- Lift-off cover over a drone's battery bay, continuing the hull's surface. It is opened before every flight by a fingernail at its rear edge, with about 15 N.
- Datum: x forward, y left, z up. Opening in plan: x 12 to 153, y -48 to 48, corner radii 18 at the rear and 47 at the front.
- Hull there, as x/half width/top/bottom: 0/81/136/32, 80/66/133/33, 147/51/128/39, 205/37/120/52; superelliptic sections, exponent 2.4.
- Below it, a ledge 2.7 mm under the hull's surface carries a seal 2.4 mm high when free, to be squeezed by a third. It pushes up with 11 N.
- Separate latches are attached to its underside at x 135 to 141 and x 22 to 28.
- Rain, sun, -10 to 40 °C.
- 500 a year.

The seal decides the thickness. From the ledge at 2.7 mm, a seal squeezed to 1.6 mm leaves 1.1 mm, so the cover is 1.1 mm thick everywhere and its top stays level with the hull.

That even wall is why I injection mould it in ABS and paint it; formed sheet would thin unevenly and change the squeeze. The piece is a plain arch without ribs or hooks, so the mould opens straight up and down with no slides. The latches are separate and can stiffen the arch where they are attached.

The outline is 0.4 mm inside the opening all round, which makes it 140.2 mm long and 95.2 mm wide. The gap takes up paint and the hull's tolerances.

At the rear edge a notch 14 mm wide and 1.6 mm deep lets a fingernail under.

The part in build123d (millimetres):

```python
"""Front hatch."""

import math
from bisect import bisect
from functools import cache
from build123d import *

LEFT, RIGHT = 1, -1
BODY = [(-700, 10, 120, 97), (-630, 15, 120, 91), (-550, 22, 120, 83), (-470, 31, 123, 73), (-390, 45, 127, 61), (-295, 66, 133, 49), (-195, 84, 136, 40), (-100, 89, 138, 34),
        (0, 81, 136, 32), (80, 66, 133, 33), (147, 51, 128, 39), (205, 37, 120, 52), (235, 28, 115, 62), (264, 17, 107, 73)]  # x, half width, top, bottom
NOSE_X = 256
FULLNESS, LEAN = 2.4, 0.04  # of the section; draft from the centre seam
FRONT_HATCH = (12, 153, 48, 18, 47)  # rear end, front end, half width, rear and front corner radius
HATCH_WALL, HATCH_GAP = 1.1, 0.4
NAIL_NOTCH = (14, 4)  # in the trailing edge: a fingernail lifts the hatch out of its catches with about 15 N


def through(rows, x):
    """A table's row at x, on curves that pass through its rows and never overshoot them."""
    k = min(max(bisect([r[0] for r in rows], x) - 1, 0), len(rows) - 2)
    rate = lambda i: [(b - a) / (rows[i + 1][0] - rows[i][0]) for a, b in zip(rows[i][1:], rows[i + 1][1:])]
    slope = lambda i: rate(0) if i == 0 else rate(i - 1) if i == len(rows) - 1 else [2 * p * q / (p + q) if p * q > 0 else 0 for p, q in zip(rate(i - 1), rate(i))]
    h = rows[k + 1][0] - rows[k][0]
    t = (x - rows[k][0]) / h
    return [(1 + 2 * t) * (1 - t) ** 2 * a + t * (1 - t) ** 2 * h * p + t * t * (3 - 2 * t) * b + t * t * (t - 1) * h * q for a, b, p, q in zip(rows[k][1:], rows[k + 1][1:], slope(k), slope(k + 1))]


def steps(a, b, count):
    return [a + (b - a) * k / count for k in range(count + 1)]


def curve(points):
    return Edge.make_spline(points, parameters=list(range(len(points))))


def oval(angle, fullness):
    c, s = math.cos(angle), math.sin(angle)
    r = (abs(c) ** fullness + abs(s) ** fullness) ** (-1 / fullness)
    return r * c, r * s


def skin_point(x, angle, inset=0.0):
    """The body's left side at x, from the top seam (angle 0) to the bottom one, inset under the skin."""
    def on(x, angle):
        width, top, bottom = through(BODY, x)
        high, wide = oval(angle, 2 + (FULLNESS - 2) * min(1, (NOSE_X + 10 - x) / 80))
        return Vector(x, width * wide, (top + bottom) / 2 + ((top - bottom) / 2 - LEAN * width * wide) * high)
    normal = (on(x, angle + 0.01) - on(x, angle - 0.01)).cross(on(x + 2, angle) - on(x - 2, angle)).normalized()
    p = on(x, angle) + Vector(0, normal.Y, normal.Z) * (inset / (1 - normal.X ** 2))
    return Vector(x, 0, p.Z) if abs(math.sin(angle)) < 1e-6 else p


def body_line(x, inset, side=LEFT, count=14):
    return [Vector(x, side * p.Y, p.Z) for p in (skin_point(x, a, inset) for a in steps(0, math.pi, count))]


STATIONS = steps(BODY[0][0] + 8, BODY[-1][0], 36)


@cache
def body(inset=0.0):
    """The whole body, inset under its skin."""
    return Solid.make_loft([Wire([curve(body_line(x, inset, LEFT)), curve(body_line(x, inset, RIGHT)[::-1])]) for x in STATIONS])


def layer(prism, outer, inner):
    """What lies in a prism between two depths under the skin."""
    return (prism & body(outer)).solid().cut(body(inner))


def hatch_plan(hatch, grow=0.0):
    rear, front, half, rear_r, front_r = hatch
    with BuildSketch(mode=Mode.PRIVATE) as plan:
        with Locations(((rear + front) / 2, 0)):
            Rectangle(front - rear + 2 * grow, 2 * (half + grow))
        fillet(plan.vertices().group_by(Axis.X)[0], rear_r + grow)
        fillet(plan.vertices().group_by(Axis.X)[-1], front_r + grow)
    return plan.sketch.face()


def hatch_prism(hatch, grow=0.0):
    return Solid.extrude(Pos(0, 0, 96) * hatch_plan(hatch, grow), (0, 0, 50))


hatch = FRONT_HATCH

with BuildPart() as cover:
    add(layer(hatch_prism(hatch, -HATCH_GAP), 0, HATCH_WALL))
    with BuildSketch(Plane.XY.offset(120)):
        with Locations((hatch[0], 0)):
            SlotOverall(*NAIL_NOTCH, rotation=90)
    extrude(amount=20, mode=Mode.SUBTRACT)

result = cover.part
```
